Inside a driven mecanum wheel, one rotating body joins the wheel plates, the bearings and the output gear. From the wheel's middle plane, outward positive: two 40 x 52 x 7 bearings and their spacer lie from -28 to -1.5 mm, held from behind by a retainer; a fixed plate, 43 mm across, lies from -1.5 to 0. Planets of 21 teeth, module 0.5, 20 degrees, circle on 19.5 mm round 18-tooth suns, at 0.25 to 8.25 and 12.75 to 16.75 mm. The inner wheel plate, bore 56 mm, ends at -26 mm and has eight M3 threads on a 64 mm circle; the outer plate, pilot 56 mm, is held at +17.5 mm by eight M4 screws on a 40 mm circle, and clamps a 0.5 mm wear plate against the body's end at +17 mm. Rollers pass 29 mm from the axis. The outer bearing takes 2.7 kN, and the gears give 10 N·m. It is greased and sealed; 120 a year.

Gear and bearings must share one axis, so I turn seat and ring bore in one chucking of 42CrMo4, which is strong enough for teeth and thin walls alike.

The planets ask for a ring of 18 + 2 x 21 = 60 teeth. One toothed length of 16.5 mm serves both stages. It opens into a 44 mm recess, so a broach passes right through; the recess also clears the fixed plate.

The seat is ground to 51.97 mm, a 0.03 mm press for outer rings that turn under load. The barrel is 55.9 mm: it slides into both plates and keeps 1 mm from the rollers. That leaves a 2 mm wall round the bearings.

A 73 mm flange, 3 mm thick, stops the inner plate and has eight holes for its screws. The M4 threads in the end face are 10 mm deep, with 2.4 mm of steel between them and the tooth roots.

CAD program (FreeCAD, mm):

```python
"""Ring gear hub."""

import math
import FreeCAD as App
import Part
from FreeCAD import Vector

ROLLERS = 8
PLATE_OUT = 26
FACE_CIRCLE = 40
PRESS = 0.03
MODULE, PRESSURE_ANGLE, BACKLASH = 0.5, 20, 0.04
RING_TEETH = 60
RING_BORE, RING_ROOT = 29.2, MODULE * (RING_TEETH + 2.5)
FIRST_W = 4
SECOND_W = 8
CARRIER_T = 4
GEAR_GAP = 0.25
HUB_D, HUB_END, FLANGE_D, FLANGE_T, FLANGE_CIRCLE, HUB_RELIEF_D = 56, 17, 73, 3, 64, 48
FIRST_Z = HUB_END - GEAR_GAP - FIRST_W
CARRIER_Z = FIRST_Z - GEAR_GAP - CARRIER_T
SECOND_Z = CARRIER_Z - GEAR_GAP - SECOND_W
THRUST_D, THRUST_T = 43, 1.5
NOSE_Z = SECOND_Z - GEAR_GAP - THRUST_T
MAIN_BEARING = (40, 52, 7)
HUB_BACK = -PLATE_OUT - FLANGE_T
PITCH = {2.5: 0.45, 3: 0.5, 4: 0.7, 5: 0.8, 6: 1}
TAP_DRILL = {2.5: 2.05, 3: 2.5, 4: 3.3, 5: 4.2, 6: 5}
CLEARANCE = {2.5: 2.9, 3: 3.4, 4: 4.5, 5: 5.5, 6: 6.6}
UP, DOWN = Vector(0, 0, 1), Vector(0, 0, -1)


def tapped(at, along, size, length):
    drilled = Part.makeCylinder(TAP_DRILL[size] / 2, length + 3 * PITCH[size], at, along)
    thread = Part.makeCylinder(size / 2, length, at, along)
    return drilled.fuse(thread)


def clear(at, along, size, depth):
    return Part.makeCylinder(CLEARANCE[size] / 2, depth, at, along)


def polar(radius, degrees, z=0):
    return Vector(radius * math.cos(math.radians(degrees)), radius * math.sin(math.radians(degrees)), z)


def circle_of(diameter, count, z, first=0):
    return [polar(diameter / 2, first + 360 * k / count, z) for k in range(count)]


def chamfered(corners):
    """The outline through corners (r, z) or (r, z, chamfer)."""
    points = []
    for k, (r, z, *size) in enumerate(corners):
        if not size:
            points.append((r, z))
            continue
        for near in (corners[k - 1], corners[(k + 1) % len(corners)]):
            share = size[0] / math.hypot(near[0] - r, near[1] - z)
            points.append((r + (near[0] - r) * share, z + (near[1] - z) * share))
    return points


def half_section(corners):
    points = [Vector(r, 0, z) for r, z in chamfered(corners)]
    return Part.Face(Part.makePolygon(points + points[:1]))


def half_tooth(teeth, radius, thinner):
    """Half the angle, in degrees, that an involute tooth takes up at a radius."""
    involute = lambda angle: math.tan(angle) - angle
    pressure = math.radians(PRESSURE_ANGLE)
    base = MODULE * teeth / 2 * math.cos(pressure)
    return math.degrees(math.pi / (2 * teeth) - thinner / (MODULE * teeth) + involute(pressure) - involute(math.acos(min(base / radius, 1))))


def gear_outline(teeth, root, tip, thinner):
    """An involute wheel between two diameters, with a tooth on +X."""
    start, end = root / 2, tip / 2
    middle = (2 * start + end) / 3
    edges = []
    for k in range(teeth):
        turn = 360 * k / teeth
        point = lambda radius, side: polar(radius, turn + side * half_tooth(teeth, radius, thinner))
        following = polar(start, turn + 360 / teeth - half_tooth(teeth, start, thinner))
        edges += [
            Part.Arc(point(start, -1), point(middle, -1), point(end, -1)).toShape(),
            Part.Arc(point(end, -1), polar(end, turn), point(end, 1)).toShape(),
            Part.Arc(point(end, 1), point(middle, 1), point(start, 1)).toShape(),
            Part.Arc(point(start, 1), polar(start, turn + 180 / teeth), following).toShape(),
        ]
    return Part.Face(Part.Wire(edges))


RING_GEAR = (RING_TEETH, RING_BORE, RING_ROOT, -BACKLASH)
RING_Z = SECOND_Z + GEAR_GAP
BARREL_D = HUB_D - 0.1  # the inner plate slides along it
HUB_SEAT_D = MAIN_BEARING[1] - PRESS  # N7: the outer rings turn under the load, and are pressed in on the bench; clearance C3 takes up this press and the motor's warmth
LOOSE_R = THRUST_D / 2 + 0.5  # the recess keeps the fixed plate near the axis during assembly
HUB = [(HUB_SEAT_D / 2, HUB_BACK, 0.4), (FLANGE_D / 2, HUB_BACK, 0.3), (FLANGE_D / 2, -PLATE_OUT, 0.3), (BARREL_D / 2, -PLATE_OUT),
       (BARREL_D / 2, HUB_END, 0.4), (RING_BORE / 2, HUB_END, 0.5), (RING_BORE / 2, RING_Z), (LOOSE_R, RING_Z), (LOOSE_R, NOSE_Z + 0.5),
       (HUB_RELIEF_D / 2, NOSE_Z + 0.5), (HUB_RELIEF_D / 2, NOSE_Z), (HUB_SEAT_D / 2, NOSE_Z)]
HUB_FACE_HOLES = [tapped(at, DOWN, 4, 10) for at in circle_of(FACE_CIRCLE, ROLLERS, HUB_END)]
HUB_FLANGE_HOLES = [clear(at, UP, 3, FLANGE_T) for at in circle_of(FLANGE_CIRCLE, ROLLERS, HUB_BACK)]

hub = half_section(HUB).revolve(Vector(0, 0, 0), UP, 360)
for hole in HUB_FACE_HOLES + HUB_FLANGE_HOLES:
    hub = hub.cut(hole)
hub = hub.cut(gear_outline(*RING_GEAR).extrude(UP * HUB_END))

result = hub
Part.show(result)
```
